Where a lift mast is bolted into a truck's frame, the two lowest bolts at each side need something under their heads that spreads their force and lengthens their grip. That is your part; 120 a year.

The bolts are M16 x 65, one 65 mm above the other. They pass a 15 mm frame plate and a shim, picked from 1 to 3 mm to fill the gap, then enter a thread 30 mm deep in the mast. I want at least 20 mm of thread engaged, no bolt coming out at the far side, and a grip of at least two bolt diameters. Each bolt is tightened to about 75 kN, and the load on the forks adds up to 8 kN across the joint. From the bolts' line, a square tube stands 45 mm toward the forks and a bulkhead 85 mm toward the nose. Indoor use, with knocks from pallets possible.

The bolts set the thickness. 65 mm less 16 to 18 mm of frame and shim leaves 47 to 49 mm, so the plate may be 19 to 27 mm. At 20 mm the thread engages 27 to 29 mm and the grip is 36 to 38 mm, at least 2.25 diameters. Without the plate it would be 16 to 18 mm, and a little settling of paint would cost much of the preload.

One plate takes both bolts. It is 66 x 112 mm with 17.5 mm holes 65 mm apart. Two bolts at 75 kN press its 6,800 mm² against the frame with 22 MPa on average, which the frame and its paint can take.

S355 is laser-cut, then drilled and powder coated, with a 30 mm circle round each hole masked on the outer face. There the heads press with about 480 MPa, which the steel can take but the coat can't. The coat is some 0.08 mm thick and the bolts stretch only about 0.14 mm, so its creep could cost half the preload. The corners have a 10 mm radius, since the plate stands proud where pallets and hands pass. It reaches 25 mm to the nose side of the bolts and 41 mm to the fork side, 4 mm short of the tube. It is flat and plain, so it turns over for the other side.

The model, in build123d:

```python
"""Mast clamp plate, drawn lying flat: x runs from the bolts' line toward the forks, y runs up the truck."""

from functools import cache
from build123d import *

CLAMP_BOLTS = (410, 345)
CLAMP_W, CLAMP_H, CLAMP_T = 66, 112, 20
CLEAR = {3: 3.4, 4: 4.5, 5: 5.5, 6: 6.6, 8: 9, 10: 11, 12: 13.5, 16: 17.5, 20: 22}
CUT = Mode.SUBTRACT


@cache
def make_mast_clamp():
    with BuildPart() as plate:
        with BuildSketch():
            with Locations((8, 0)):
                RectangleRounded(CLAMP_W, CLAMP_H, 10)
            with GridLocations(0, CLAMP_BOLTS[0] - CLAMP_BOLTS[1], 1, 2):
                Circle(CLEAR[16] / 2, mode=CUT)
        extrude(amount=CLAMP_T)
    return plate.part


result = make_mast_clamp()
```
